Three motor leads of 8.5 mm silicone cable hang below each rotor of a cargo drone. Without support, their weight and shaking would pull on the winding. Hold them just under the motor's mounting plate.

Datum: the rotor axis and the plate's underside, x outward. The leads pass vertically at x -60, y 0 and ±11, through a notch in the plate that is 38 mm wide and open toward the frame. The plate is 8 mm thick and has M4 threads at (-54, ±27). Motor screw heads begin at x -31, and the arm's tubes are at least 55 mm to either side.

The leads already have their ends on when they are fitted, so they can't be threaded through. Expect rain, -15 °C and constant vibration. Quantity: 240 a year.

Leads with finished ends have to go in from the side, so this is a comb with three open slots. It is printed in PA12 powder: the nylon is flexible enough for a cable to snap in, and 240 a year don't pay for a mould.

Each seat is 8.2 mm across for an 8.5 mm lead, which squeezes the silicone lightly along 10 mm of height. The mouths open toward the frame and are 6.8 mm wide, so a lead has to be pressed in and doesn't fall out by itself. Between neighbouring seats 2.8 mm of nylon remain.

The body is 66 mm wide and 19 mm deep and ends at x -48, well short of the motor's screws. Two 4.5 mm holes take M4 screws up into the plate, outside the notch. The rear corners are cut back, since nothing is held there.

The model, in CadQuery:

```python
"""Phase clamp. Under the motor's mounting plate: it squeezes the three leads, so that the winding doesn't carry them."""

import cadquery as cq

PHASE_X, PHASE_SPREAD = -60, 11  # where the phase leads rise into the motor
PHASE_CLAMP, PHASE_CLAMP_SCREWS = (-67, -48, 33, 10), [(-54, 27), (-54, -27)]  # back, front, half width, height
LEAD_D = 8.5
COMB_MOUTH = 0.8
CLEAR = {3: 3.4, 4: 4.5, 5: 5.5, 6: 6.6, 8: 9}  # clearance holes


def symmetric(half):
    return half + [(x, -y) for x, y in half[::-1]]


back, front, half, height = PHASE_CLAMP
points = symmetric([(front, half), (PHASE_X, half), (back, 2 * PHASE_SPREAD)])
outline = cq.Sketch().polygon(points + points[:1]).vertices().fillet(3).reset()
leads = [(PHASE_X, j * PHASE_SPREAD) for j in (-1, 0, 1)]

clamp = (
    cq.Workplane("XY")
    .placeSketch(outline)
    .extrude(-height)
    .pushPoints(leads)
    .hole(LEAD_D - 0.3)
    .pushPoints([(x - LEAD_D / 2, y) for x, y in leads])
    .rect(LEAD_D, COMB_MOUTH * LEAD_D)
    .cutThruAll()
    .pushPoints(PHASE_CLAMP_SCREWS)
    .hole(CLEAR[4])
)

result = clamp
```
